Six of these tie a valve's actuator to its base, so 3,600 a year. Take the top of the base's column as zero. A 1 mm washer, 10 mm across, lies on it, and another lies under the actuator's flange at 33 mm. The part fills the space between the washers and sets the distance.

An M5 screw comes up through the column to 9 mm, and another comes down through the flange to 23 mm. Both pull on this part: 880 N in service, about 1,200 N when tightened. The lower screw is tightened first, with nothing else holding the part from turning. The valve's body, 80 mm across, stands alongside; its axis is 46 mm from this one's. Acid fumes are constant.

The length is given: 31 mm between the washers. The diameter is free up to the body, 6 mm from the centre line. I use 9.5 mm bright bar in 316 stainless, so the outside needs no turning. It is faced, chamfered and tapped M5 at both ends. The threads are 11 mm deep and take 8 and 9 mm of screw; 5 mm of solid metal remains between the drilled holes.

Two milled flats, 8 mm apart and 17 mm long, take a spanner while the lower screw is tightened. Where they pass the thread, 46 mm² remains, so 1,200 N gives 26 MPa, which is low for this steel.

Fumes would still pit bare stainless in time. The outside gets a 25 µm PTFE coat, with the threads masked so that the screws still fit.

The part in build123d (millimetres):

```python
"""Tie post, drawn upwards from its lower end, which lies on the washer 1 mm above the top of the column.

COLUMN_Z and FLANGE_Z are heights above the valve's mounting face.
"""

from build123d import *

COLUMN_Z = 64
FLANGE_Z = 97
M5 = (5, 0.8)
M5_WASHER_T = 1
POST_D, POST_AF, POST_FLAT_L = 9.5, 8, 17
POST_L = FLANGE_Z - COLUMN_Z - 2 * M5_WASHER_T
POST_TAP = 11


def rims(builder, *places):
    """The circular edges at each (diameter, height)."""
    circles = builder.edges().filter_by(GeomType.CIRCLE)
    return [e for e in circles for d, z in places if abs(e.radius - d / 2) + (e.arc_center - Vector(0, 0, z)).length < 1e-3]


def tap_drill(thread):
    return round(thread[0] - thread[1], 1)


def drill_depth(thread, tapped):
    return tapped + 2.5 * thread[1]


def tapped_hole(thread, depth):
    """A blind thread with its tap drill's run-on, into the face at the current locations."""
    for d, length in ((thread[0], depth), (tap_drill(thread), drill_depth(thread, depth))):
        Cylinder(d / 2, length, align=(Align.CENTER, Align.CENTER, Align.MAX), mode=Mode.SUBTRACT)


with BuildPart() as post:
    with BuildSketch():
        Circle(POST_D / 2)
    extrude(amount=POST_L)
    chamfer(rims(post, (POST_D, 0), (POST_D, POST_L)), 0.3)
    with Locations(Pos(0, 0, POST_L), Rot(180, 0, 0)):
        tapped_hole(M5, POST_TAP)
    with Locations((0, 0, POST_L / 2)), GridLocations(0, POST_AF + POST_D, 1, 2):
        Box(POST_D, POST_D, POST_FLAT_L, mode=Mode.SUBTRACT)

result = post.part
```
